- Closes one end of a spring barrel in an exoskeleton's ankle and takes the spring's thrust. Each ankle has two barrels; one plate should serve both.
- Barrel: bore 28, in a flat face 34 wide that runs 17 mm above its centre and 26.5 below.
- Four M3 threads in that face, on a 36 circle at 45° to the upright.
- Springs: a steel coil 24 outside and 16.8 inside, led by its own cup; or a polyurethane tube 20 outside with an 8.5 bore, which an 8 × 16 dowel must lead from this end.
- A greased plunger with 0.06 play pumps in the barrel at every step.
- Thrust: up to 2,530 N from the polyurethane spring, 530 N from the coil.
- Near the floor: dust, some damp.
- 80 a year.

The thrust is what counts: 2,530 N lands within a 20 mm circle and is held by screws 18 mm from the centre. Across the middle, half of it bends the plate over about 8 mm, so 10 N m. Beside the dowel and vent 24 mm of width remains, and at 5 mm thick that gives about 100 MPa. That is comfortable in 7075. Each M3 screw carries 633 N.

The plate is 34 square, as wide as the face, with 3 mm corners. It is laser-cut from sheet, then drilled in a jig.

The middle hole is reamed to 7.98 so that the dowel presses in and leads the polyurethane spring. Inside the coil the dowel stands free, so the same plate fits both ends.

A 2 mm vent lies 12.5 mm below the centre, just inside the bore. Without it the close-fitting plunger would work against trapped air.

The part in CadQuery (millimetres):

```python
"""End plate. Y points up from the level of the ankle's pivot, 19.5 above the barrel's centre; Z points out of the barrel, from its face."""

import math
import cadquery as cq

CLEAR = {3: 3.4, 4: 4.5, 5: 5.5, 6: 6.6}
PIN_PRESS = 0.02


def polar(r, angle, about=(0, 0)):
    return (about[0] + r * math.cos(math.radians(angle)), about[1] + r * math.sin(math.radians(angle)))


def circle_of(d, count, first=0, about=(0, 0)):
    return [polar(d / 2, first + 360 * k / count, about) for k in range(count)]


FORK_W = 34
PLUNGER_Y = -19.5
SPRING_GUIDE, BARREL_VENT = (8, 16), (2, (0, PLUNGER_Y - 12.5))
FORK_EDGE = 3
END_PLATE_T, END_PLATE_SCREWS = 5, circle_of(36, 4, 45, (0, PLUNGER_Y))

vent, vent_at = BARREL_VENT
plate = (
    cq.Workplane("XY")
    .center(0, PLUNGER_Y)
    .rect(FORK_W, FORK_W)
    .extrude(END_PLATE_T)
    .edges("|Z")
    .fillet(FORK_EDGE)
)

holes = (
    cq.Workplane("XY")
    .pushPoints(END_PLATE_SCREWS)
    .circle(CLEAR[3] / 2)
    .extrude(END_PLATE_T)
    .pushPoints([(0, PLUNGER_Y)])
    .circle((SPRING_GUIDE[0] - PIN_PRESS) / 2)
    .extrude(END_PLATE_T)
    .pushPoints([vent_at])
    .circle(vent / 2)
    .extrude(END_PLATE_T)
)

result = plate.cut(holes)
```
